- Closes the top of a desktop control box, lets its heat out, and comes off first for service.
- Side walls, 211 mm long: facing grooves 2.6 mm high and 5 mm deep, 204 mm from floor to floor.
- Front frame: a groove of the same height, 4 mm deep, continues them.
- Rear: a 6 mm frame and then a 2 mm panel stand behind the walls. Between the grooves, the frame's upper edge lies 0.3 mm above their lower faces, and the sheet rests on it. The panel's upper edge lies 2.2 mm below the grooved sheet's underside and must be covered.
- Rear M3 screw holes: 60 mm to either side of the middle, 9.7 mm below that underside.
- The box takes up to 50 W from the mains; no fan.
- Indoors, IP20; painted metal must be earthed through its screws.
- 50 a year.

Grooves on three sides already hold a sheet down, so the lid slides in from the rear and needs screws at that end only.

I use 2 mm 5052, laser-cut and folded once. At 202.8 mm it has 0.6 mm of play each side, and its front edge enters the front groove by 3.6 mm. The fold makes a rear flange that reaches 15 mm below the sheet: far enough to cover the panel's edge and take both screws, with 5.3 mm of metal below their centres. An inside radius of 2 mm suits this soft sheet.

Air leaves through 29 slots near the rear, each 24 x 2.5 mm, about 1,700 mm² in all. They are far narrower than the 12.5 mm that IP20 allows. Whether they keep the box cool is still to be tested.

Paint follows cutting, folding and tumbling; the screw seats are masked so that the lid is earthed.

The part in CadQuery (millimetres):

```python
"""Case lid. It lies in grooves on three sides and on the rear bezel; its flange covers the rear panel's top."""

import cadquery as cq

CLEARANCE = {2.5: 2.9, 3: 3.4, 4: 4.5, 5: 5.5}
both_sides = lambda x, *ys: [(side * x, y) for y in ys for side in (-1, 1)]
CASE_W = 226
CASE_H = 166
CASE_D = 245
FRONT_BEZEL_D, REAR_BEZEL_T, PANEL_T = 26, 6, 2
SIDE_L = CASE_D - FRONT_BEZEL_D - REAR_BEZEL_T - PANEL_T
SIDE_Y = -REAR_BEZEL_T - PANEL_T - SIDE_L / 2
CORNER_BLOCK = 11
LID_T = 2
LID_DROP = 2.3
LID_W, LID_L = CASE_W - 2 * CORNER_BLOCK - 1.2, SIDE_L - 0.8
LID_TONGUE = 4  # depth of the front frame's groove; the sheet ends 0.4 short of its bottom
LID_BEND_R, LID_FLANGE, LID_SCREWS = 2, 17, both_sides(60, 69)  # the lid slides in last, over the rear bezel, and is screwed to it
VENT_W, VENT_L, VENT_PITCH, VENT_COUNT, VENT_Y = 2.5, 24, 6, 29, 70
FLOOR_Z = -CASE_H / 2 + LID_DROP


def vented_sheet(vent_y, back):
    front = -LID_L / 2 - LID_TONGUE
    return (
        cq.Workplane("XY", origin=(0, front, 0))
        .box(LID_W, back - front, LID_T, centered=(True, False, False))
        .edges("|Z").edges("<Y").fillet(2)
        .faces(">Z").workplane(origin=(0, vent_y, LID_T))
        .rarray(VENT_PITCH, 1, VENT_COUNT, 1)
        .slot2D(VENT_L, VENT_W, 90)
        .cutThruAll()
    )


LID_BEND_Y = -SIDE_Y - LID_BEND_R
LID_HOLES = [(x, z + FLOOR_Z + LID_T) for x, z in LID_SCREWS]

flange = (
    cq.Workplane("YZ")
    .moveTo(LID_BEND_Y - LID_T, 0)
    .lineTo(LID_BEND_Y - LID_T, LID_T)
    .lineTo(LID_BEND_Y, LID_T)
    .tangentArcPoint((LID_T - SIDE_Y, -LID_BEND_R), relative=False)
    .lineTo(LID_T - SIDE_Y, LID_T - LID_FLANGE)
    .lineTo(-SIDE_Y, LID_T - LID_FLANGE)
    .lineTo(-SIDE_Y, -LID_BEND_R)
    .tangentArcPoint((LID_BEND_Y, 0), relative=False)
    .close()
    .extrude(LID_W / 2, both=True)
)

lid = (
    vented_sheet(VENT_Y, LID_BEND_Y)
    .union(flange)
    .copyWorkplane(cq.Workplane("XZ", origin=(0, LID_T - SIDE_Y, 0)))
    .pushPoints(LID_HOLES)
    .circle(CLEARANCE[3] / 2)
    .cutBlind(LID_T)
)

result = lid
```
